Sixteen disposable pipette tips are clamped side by side in the robot's head. A metal bar presses them from the front with 40 N in all. We need the backing that they are pressed against; it must share the force although barrels and tabs vary a little in thickness.

Datum is the middle of the row, on the barrels' axes, at the tape's underside. The barrels are 0.8 mm thick, 4.5 mm apart, the outer ones at ±33.75 mm. Behind each, and welded to it, hangs a tab 2.5 mm wide, whose rear face is 0.6 mm behind the axis. The next tabs outside the row begin at ±37.0 mm and must stay free.

The backing sits in a pocket of an aluminium track. The track's front face is 1 mm behind the axis and the pocket's back wall 3.5 mm. The pocket is 84 mm long, with its back corners rounded to 3.3 mm, and reaches from 1 to 5 mm below the datum, open in front and below.

Between sets, the clamp opens and the tape draws new tabs lengthwise past the backing.  One per machine, 150 machines a year.

Against a rigid backing, the thickest tips would take most of the 40 N and the thin ones could hang loose on their tabs. A polyurethane strip yields under each tab, so all sixteen get near their 2.5 N. Polyurethane also stands rubbing by the passing tabs.

It is cut from 3 mm square cord, which needs no mould, and is glued into the pocket. From the back wall at 3.5 mm, its face comes to 0.5 mm behind the barrels' axes. The tabs' rear faces lie at 0.6 mm, so they sink in by 0.1 mm.

The front face is 73 mm long and ends at ±36.5 mm. That covers the outer tabs, which end at ±35.0 mm, and stops 0.5 mm short of the next ones.

The strip stands 0.5 mm proud of the track, and square ends would put a step in the tabs' way. Both ends are therefore mitred at 45°, widening towards the back, so that the tabs ride up onto the face.

Sharp back corners would not quite fit. They would reach ±39.5 mm, but the pocket's back wall is flat only to ±38.7 mm, and its rounded corners would be 0.1 mm in their way. So 1 mm is cut off each back corner, square to the back, which leaves 77 mm there.

The part in build123d (millimetres):

```python
"""Clamp strip. The origin is its middle, 2 mm behind the datum and 2.5 mm below it; +Y points to the pocket's back wall and +Z up."""

from build123d import *

PAD = 3
PAD_L = 76
CORNER = 1  # cut off each back corner, to clear the pocket's rounded ones


def outline(corners, mode=Mode.ADD):
    """A polygon of (u, v) or (u, v, corner radius)."""
    face = Face(Wire.make_polygon([c[:2] for c in corners]))
    for u, v, radius in (c for c in corners if c[2:] and c[2]):
        face = face.fillet_2d(radius, [face.vertices().sort_by_distance((u, v, 0))[0]])
    add(face, mode=mode)


def mirrored(half):
    """The corners of an outline that is symmetric about u = 0."""
    return half + [(-u, *rest) for u, *rest in reversed(half) if u]


with BuildPart() as p:
    with BuildSketch():
        back = (PAD_L + PAD) / 2 - CORNER
        outline(mirrored([((PAD_L - PAD) / 2, -PAD / 2), (back, PAD / 2 - CORNER), (back, PAD / 2)]))
    extrude(amount=PAD / 2, both=True)

result = p.part
```
